- Carries a stepper motor's rotor and drives the machine. Datum: the motor's mounting face; "behind" means into the motor.
- Output: 12.7 +0/-0.012 mm, standing out 31.75 mm. Key 3.175 mm square, 22 mm long, starting 9.5 mm out; 14 mm over shaft and key.
- Bearings: 15 mm bore, at 2.5 to 13.5 and 49.4 to 60.4 mm behind; each needs an axial stop on its rotor side.
- Two steel cores: 20 mm bore (±0.042), pressed on from opposite ends, at 16.4 to 29.9 and 33.0 to 46.5 mm behind. Each has a tongue 3.05 mm wide reaching to 8.8 mm from the axis; the tongues are 90° apart.
- Between the cores: a brittle magnet ring, 22.2 mm bore, 3 mm thick. Its flux must go through the stator, not straight from core to core.
- Room at the rear ends 64.5 mm behind.
- Loads: 220 N sideways 20.5 mm out, with 155 N pull or 65 N push along the shaft; 3.8 N m. Rotor run-out must stay within 0.01 mm.
- 30,000 a year.

A shaft of ordinary steel would bridge the magnet, so this one is non-magnetic 303, turned from bar. Bending at the root of the output end is 220 N × 18.6 mm / 201 mm³ = 20 N/mm², which 303 carries easily.

A 22 mm collar, 3.1 mm wide, stands in the middle. Both cores stop on it, and the magnet lies round it free of press force, with 0.05 mm for glue on each face.

Each core slides over a 19.9 mm shoulder, then presses onto crests ground to 20.08 mm. The end of that shoulder also stops the bearing. Keyways with floors 8.4 mm from the axis receive the tongues; they flare at the shoulders to help entry.

Centres at both ends let seats, crests and finally the rotor be ground on one axis. Reliefs 1.3 mm wide give the wheel room. The output keyway is 3.2 mm wide, 1.875 mm deep and open at the tip.

The part in FreeCAD (millimetres):

```python
"""Shaft. The collar stops both cores, so the magnet that lies round it takes no press force and touches no knurl."""

import math
import FreeCAD as App
import Part
from FreeCAD import Vector

SHAFT_D, SHAFT_OUT = 12.7, 31.75
KEY_W, KEY_L, OVER_KEY = 3.175, 22, 14  # 13.665 to 14.097 over shaft and key
KEYSEAT_W = 3.2  # in the middle of ANSI B17.1's 3.175 to 3.226
EDGE = 0.5
BEARING_W = 11
SEAT_D = 15.005
FRONT_POCKET_AT = 2.5
LEAD_IN = 0.4
CORE_L = 13.5
MAGNET_T = 3
GLUE_LINE = 0.05
NECK_D, NECK_OUT = 13.5, 1.5
CENTRE_D, CENTRE_CONE_D = 1.6, 3
CENTRE_DEPTH, SEAT_AT = 3, 1.5
TAIL_OUT = 1  # past the rear bearing
SHOULDER_D, SHOULDER_L, SHOULDER_EDGE = 19.9, 2.9, 0.3  # it stops a bearing, and leads a core onto its seat
KNURL_D = 20.08  # over the crests, which are ground to size; the straight knurl is drawn plain
COLLAR_D, COLLAR_EDGE, CORE_KEY_FLOOR = 22, 0.2, 8.4
RELIEF_W, RELIEF_DEPTH = 1.3, 0.2
KEY_AT = 9.5
COLLAR_W = MAGNET_T + 2 * GLUE_LINE
ROTOR_L = 2 * CORE_L + COLLAR_W
FRONT_SHOULDER = FRONT_POCKET_AT + BEARING_W
COLLAR_AT = FRONT_SHOULDER + SHOULDER_L + CORE_L
REAR_SHOULDER = FRONT_SHOULDER + ROTOR_L + 2 * SHOULDER_L
REAR_BEARING_END = REAR_SHOULDER + BEARING_W
KEY_FLOOR = OVER_KEY - SHAFT_D / 2 - KEY_W


def polar(radius, degrees):
    return radius * math.cos(math.radians(degrees)), radius * math.sin(math.radians(degrees))


def section(points):
    """A half section from (radius, z) points, to be revolved about z."""
    corners = [Vector(r, 0, z) for r, z in points]
    return Part.Face(Part.makePolygon(corners + corners[:1]))


SHAFT_END = REAR_BEARING_END + TAIL_OUT
CORE_SEATS = [(-COLLAR_AT, 1, 90), (-COLLAR_AT - COLLAR_W, -1, 0)]  # the collar's face, the way outward, and the bearing of the keyway


def core_seat():
    """(radius, distance from the collar) from a bearing's seat to the collar: relief, shoulder, knurl, relief, and the face that stops the core."""
    seat_r, shoulder_r, knurl_r, collar_r, shoulder = SEAT_D / 2, SHOULDER_D / 2, KNURL_D / 2, COLLAR_D / 2, CORE_L + SHOULDER_L
    return [(seat_r, shoulder + RELIEF_W), (seat_r - RELIEF_DEPTH, shoulder + RELIEF_W), (seat_r - RELIEF_DEPTH, shoulder),
            (shoulder_r - SHOULDER_EDGE, shoulder), (shoulder_r, shoulder - SHOULDER_EDGE), (shoulder_r, CORE_L + EDGE), (knurl_r, CORE_L),
            (knurl_r, RELIEF_W), (knurl_r - RELIEF_DEPTH, RELIEF_W), (knurl_r - RELIEF_DEPTH, 0), (collar_r - COLLAR_EDGE, 0), (collar_r, -COLLAR_EDGE)]


def shaft_outline():
    """(radius, z) from the tip to the tail; z = 0 is the mounting face."""
    out_r, neck_r, seat_r = SHAFT_D / 2, NECK_D / 2, SEAT_D / 2
    front, rear = ([(r, face + way * out) for r, out in core_seat()] for face, way, _ in CORE_SEATS)
    return [(out_r - EDGE, SHAFT_OUT), (out_r, SHAFT_OUT - EDGE), (out_r, NECK_OUT + neck_r - out_r), (neck_r, NECK_OUT),
            (neck_r, seat_r - neck_r - SEAT_AT), (seat_r, -SEAT_AT), *front, *rear[::-1], (seat_r, EDGE - SHAFT_END), (seat_r - EDGE, -SHAFT_END)]


def centre_hole(end, way):
    """(radius, z) from the floor of a 60 degree centre hole to the shaft's end face."""
    hole_r, cone_r = CENTRE_D / 2, CENTRE_CONE_D / 2
    cone_depth = (cone_r - hole_r) / math.tan(math.radians(30))
    return [(0, end - way * CENTRE_DEPTH), (hole_r, end - way * CENTRE_DEPTH), (hole_r, end - way * cone_depth), (cone_r, end)]


def keyway(floor, bearing, z, way, width, side):
    """A cutter with a round end centred at z; side has (distance from z, half width) points along one flank."""
    outward, across = Vector(*polar(1, bearing), 0), Vector(*polar(1, bearing + 90), 0)

    def at(along, offset):
        return outward * floor + across * offset + Vector(0, 0, z + way * along)

    flank = [(0, width / 2), *side]
    points = [at(a, w) for a, w in flank] + [at(a, -w) for a, w in reversed(flank)]
    round_end = Part.Arc(points[-1], at(-width / 2, 0), points[0]).toShape()
    outline = Part.Wire([*Part.makePolygon(points).Edges, round_end])
    return Part.Face(outline).extrude(outward * KEY_W)


profile = section([*centre_hole(SHAFT_OUT, 1), *shaft_outline(), *centre_hole(-SHAFT_END, -1)[::-1]])
shaft = profile.revolve(Vector(0, 0, 0), Vector(0, 0, 1), 360)

# Keyway for a 1/8 inch square key (ANSI B17.1), open at the tip
shaft = shaft.cut(keyway(KEY_FLOOR, 90, KEY_AT + KEYSEAT_W / 2, 1, KEYSEAT_W, [(KEY_L, KEYSEAT_W / 2)]))

# Keyways for the cores' tongues, flared at the shoulders; their round ends run out in the collar
shoulder = CORE_L + SHOULDER_L
flare = [(shoulder - LEAD_IN, KEY_W / 2), (shoulder, KEY_W / 2 + LEAD_IN), (shoulder + LEAD_IN, KEY_W / 2 + LEAD_IN)]
for face, way, bearing in CORE_SEATS:
    shaft = shaft.cut(keyway(CORE_KEY_FLOOR, bearing, face, way, KEY_W, flare))

result = shaft
Part.show(result)
```
